All four poles of a surge protector discharge into one earth terminal, through a common conductor behind their plug sockets.

From the middle of the right-hand socket's seat, at the conductor's mid-thickness:
- three more sockets lie 17.8, 35.6 and 53.4 mm to the left, all 8 mm wide and welded to the front;
- housing walls on the way leave a passage 1.6 mm deep, from 2.9 mm below to 10.8 mm above;
- the earth terminal is at the right-hand socket, its screw axis 15.65 mm lower, the tip pressing 21.05 mm in front;
- the terminal's cage is 8.6 mm wide inside and 9.5 mm high;
- the cartridge bay's floor has its back face 9.05 mm in front, down to 8 mm below; the conductor must go round it.

The four impulses together reach 50 kA, or 625 kJ/Ω. The screw clamps with 2,500 N. One goes in each of 60,000 protectors a year.

Four currents meet here, so the common part gets as much copper as the passage allows. The bar is 1.2 mm thick and 12.4 mm high, extending upwards from the sockets where there is room. At most three poles' current runs along it, 9/16 of 625 or 352 kJ/Ω, which warms its 14.9 mm² by about 8 K.

The leg to the terminal has to enter an 8.6 mm cage, so it narrows to 8 mm. At 9.6 mm² it is the weakest section and warms by about 34 K, which is harmless for a single surge.

Bar and leg are one piece, which saves a joint where the current is highest. A progressive die cuts the blank from copper strip and makes four right-angle bends in the leg: forward behind the bay floor, down, forward under it to the terminal and down through the cage. The bar itself stays flat, so all four sockets share one plane for welding. Tin plating protects the contact faces.

CAD program (CadQuery, mm):

```python
"""Earth bar.

Z points up and -Y to the front. The middle of the right-hand socket's seat, at mid-thickness, lies at (0, -2.75, -19.6).
"""

import cadquery as cq

PITCH, POLES = 17.8, 4
POLE_X = [(k - (POLES - 1) / 2) * PITCH for k in range(POLES)]
RECESS = -42
SCREW_L = 12.2
HEAD_H = 2.2
HEAD_Y = RECESS + 3.8  # front of the terminal screw's head
STRAP_W, STRAP_T, STRAP_R, STRAP_Z = 8, 1.2, 1, 28.4
TIP_Y = HEAD_Y + HEAD_H + SCREW_L
STRAP_Y = TIP_Y + STRAP_T / 2
EARTH_Z = -19.6
SOCKET_Y, RISER_Y, BAR_Z = -2.75, -10.15, (-21.4, -9)
LEG_PATH = [(RISER_Y, STRAP_Z), (STRAP_Y, STRAP_Z), (STRAP_Y, 40.9)]
BAR_PATH = [(SOCKET_Y, BAR_Z[1]), (SOCKET_Y, EARTH_Z - 4), (RISER_Y, EARTH_Z - 4), *[(y, -z) for y, z in LEG_PATH]]
BAR_END = POLE_X[0] - POLE_X[-1] - STRAP_W / 2


def round_corners(body, corners, radius):
    """Fillets the edges along X that pass through the given (y, z) corners."""
    edges = [body.edges(cq.selectors.NearestToPointSelector((0, y, z))).val() for y, z in corners]
    return body.newObject(edges).fillet(radius)


def strip(path, t, r, width):
    """Sheet of thickness t along a centre line, bent to the inside radius r."""
    # the path steps down and towards -Y in turn, so its bends alternate in sense
    (y0, z0), *bends, (y1, z1) = path
    upper = [(y - t / 2, z + t / 2) for y, z in bends]
    lower = [(y + t / 2, z - t / 2) for y, z in bends]
    outline = [
        (y0 - t / 2, z0),
        *upper,
        (y1 - t / 2, z1),
        (y1 + t / 2, z1),
        *reversed(lower),
        (y0 + t / 2, z0),
    ]
    sheet = cq.Workplane("YZ").polyline(outline).close().extrude(width / 2, both=True)
    sheet = round_corners(sheet, upper[::2] + lower[1::2], r)
    return round_corners(sheet, lower[::2] + upper[1::2], r + t)


socket_bar = (
    cq.Workplane("XY", origin=(BAR_END, SOCKET_Y - STRAP_T / 2, BAR_Z[0]))
    .box(-BAR_END, STRAP_T, BAR_Z[1] - BAR_Z[0], centered=False)
)

result = strip(BAR_PATH, STRAP_T, STRAP_R, STRAP_W).union(socket_bar)
```
